Design the outer cover of a driverless truck's nose. It hides and protects the electrics, and is what customers see first.

Datum: the truck's centre line (x), the bumper's front (y) and the floor (z), in mm.
- Below, it laps over a steel skirt: top edge at z = 312, sides at x = ±388, and a front arc of radius 1,096 starting at y = 52.
- Above, it meets a black console, 668 wide, with its front at y = 90 and its lower edge at z = 960. Status lights on the console's front corners must stay visible.
- Lugs with M6 threads stand inside both flanks, at y = 289, z = 1,081 and at y = 358, z = 330.
- Controls on both flanks at y = 268, z = 700 to 900, must be reachable.
- One person takes it off forwards for service.
- Knocks and cleaning; indoor use. 200 a year.

At 200 a year a shell 800 mm wide doesn't repay an injection mould, so I thermoform ABS over one tool and trim it. The wall is 3 mm, light enough for one person and tough against knocks.

The form is a wide front arc with two R70 corners and two flanks. The flanks open by 2° toward the rear, so that the shell leaves its tool, and also slides forward off the truck. Above the skirt it draws in at about z = 400 and again near 1,000, with a blend at each step. These folds stiffen the large faces.

Its inner face passes the skirt with 1 mm at the front, and the lower edge laps over the skirt's top. The trimmed upper edge stays at z = 1,000 in the middle and rises to 1,183 at the flanks, leaving the status lights free. A notch in each rear edge opens the way to the controls.

Four 9.5 mm holes leave room for metal sleeves, so that the M6 screws don't crush the plastic.

The part in FreeCAD (millimetres):

```python
"""Cover."""

import math
import FreeCAD as App
import Part
from FreeCAD import Vector

FRONT_R, CORNER_R, WALL = 1100, 70, 3
COVER_DRAFT = 2                               # the sides open toward the rear, so that the cover leaves its tool
COVER_ROWS = [(240, 392, 48, 0, 0), (367, 392, 48, 0.3, 14), (400, 372, 49, 0.3, 16), (965, 352, 59, 0.33, 22), (1000, 349, 84, 0.33, 8), (1230, 343, 86, 0, 0)]
COVER_LOW, COVER_SLOPE, COVER_TOP, COVER_REAR, EAR_REAR, EAR_TOP = 308, 6, 1183, 312, 391, 362
COVER_NECK = [(215, 1000), (270, 1005), (305, 1014), (345, 1026)]                      # x, z of the edge under the lenses
COVER_SHOULDER, NECK_REAR = [(152, 1026, 6), (184, 1136), (200, 1150)], 145       # y, z of the edge beside the console
COVER_BACK = [(COVER_REAR, COVER_TOP), (COVER_REAR, 985), (234, 952, 12), (234, 642, 12), (COVER_REAR, 551), (COVER_REAR, EAR_TOP, 8), (365, EAR_TOP), (EAR_REAR, 338)]
COVER_SCREWS = [(289, 1081), (358, 330)]
SIDES = (1, -1)


def sin(a): return math.sin(math.radians(a))


def cos(a): return math.cos(math.radians(a))


def tan(a): return math.tan(math.radians(a))


def mirrored(points):
    """A half outline and its mirror image about x = 0."""
    flip = lambda p: [(-p[0][0], p[0][1])] if isinstance(p, list) else (-p[0], *p[1:])
    return [*points, *(flip(p) for p in reversed(points) if isinstance(p, list) or p[0])]


def outline(points, place):
    """A closed wire through (x, y) or (x, y, corner radius); [(x, y)] between two corners is the middle of an arc."""
    nodes = []
    for k, p in enumerate(points):
        if isinstance(p, list):
            nodes.append([place(*p[0])])
        elif len(p) == 2:
            nodes.append(place(*p))
        else:
            corner, radius = place(*p[:2]), p[2]
            u = (place(*points[k - 1][:2]) - corner).normalize()
            v = (place(*points[(k + 1) % len(points)][:2]) - corner).normalize()
            half = u.getAngle(v) / 2
            reach = radius / math.tan(half)
            middle = corner + (u + v).normalize() * (radius / math.sin(half) - radius)
            nodes += [corner + u * reach, [middle], corner + v * reach]
    edges = []
    for k, p in enumerate(nodes):
        if not isinstance(p, list):
            q, r = nodes[(k + 1) % len(nodes)], nodes[(k + 2) % len(nodes)]
            edges.append((Part.Arc(p, q[0], r) if isinstance(q, list) else Part.LineSegment(p, q)).toShape())
    return Part.Wire(edges)


def hole(at, way, d, depth):
    return Part.makeCylinder(d / 2, depth, at, way)


def plan(z, half, front, rear, draft, inset=0):
    """The nose's outline: a wide arc, two corners and two sides."""
    r, cx, last = CORNER_R - inset, half - CORNER_R, 90 - draft
    cy = front + FRONT_R - math.sqrt((FRONT_R - CORNER_R) ** 2 - cx ** 2)
    first = math.degrees(math.asin(cx / (FRONT_R - CORNER_R)))
    on = lambda a: (cx + r * sin(a), cy - r * cos(a))
    right = [on(first), [on((first + last) / 2)], on(last), (on(last)[0] + (rear - on(last)[1]) * tan(draft), rear)]
    return outline([*mirrored(right), [(0, front + inset)]], lambda x, y: Vector(x, y, z))


def cover_body(inset=0, rear=EAR_REAR):
    """Straight walls, with a blend at each row between them."""
    rows = [Vector(z - inset * drop, half, front) for z, half, front, drop, _ in COVER_ROWS]
    section = lambda row: plan(row.x, row.y, row.z, rear, COVER_DRAFT, inset)
    bands, start = [], rows[0]
    for before, row, after, (*_, run) in zip(rows, rows[1:], rows[2:], COVER_ROWS[1:]):
        a, b = (row + (other - row) * (run / abs(other.x - row.x)) for other in (before, after))
        bands += [[start, a], [a, (a + b + row * 2) * 0.25, b]]
        start = b
    bands.append([start, rows[-1]])
    faces = [face for band in bands for face in Part.makeLoft([section(row) for row in band], False, False, False, 8).Faces]
    skin_faces = Part.makeCompound([*faces, Part.Face(section(rows[0])), Part.Face(section(rows[-1]))])
    skin_faces.sewShape()
    return Part.makeSolid(skin_faces.Shells[0])


def skin(body, y, z, s):
    """Point and outward normal on that side of a cover."""
    inside = Part.makeLine(Vector(0, y, z), Vector(s * 500, y, z)).common(body)
    at = max((v.Point for v in inside.Vertexes), key=lambda p: s * p.x)
    face = min(body.Faces, key=lambda f: f.distToShape(Part.Vertex(at))[0])
    out = face.normalAt(*face.Surface.parameter(at))
    return at, out if s * out.x > 0 else out * -1


def cover_side():
    """The cover's outline, seen from the side."""
    low = lambda y: (y, COVER_LOW - (y - COVER_ROWS[0][2]) * tan(COVER_SLOPE))
    return [low(0), (0, COVER_SHOULDER[0][1]), *COVER_SHOULDER, *COVER_BACK, low(EAR_REAR)]


def make_cover():
    body = cover_body()
    cover = body.cut(cover_body(WALL, EAR_REAR + 10))
    side = Part.Face(outline(cover_side(), lambda y, z: Vector(-500, y, z)))
    cover = cover.common(side.extrude(Vector(1000, 0, 0)))
    neck = Part.Face(outline(mirrored([*COVER_NECK, (COVER_NECK[-1][0], COVER_TOP)]), lambda x, z: Vector(x, 0, z)))
    cover = cover.cut(neck.extrude(Vector(0, NECK_REAR, 0)))
    for at, out in [skin(body, y, z, s) for y, z in COVER_SCREWS for s in SIDES]:
        cover = cover.cut(hole(at + out, out * -1, 9.5, 2 * WALL))
    return cover


result = make_cover()
Part.show(result)
```
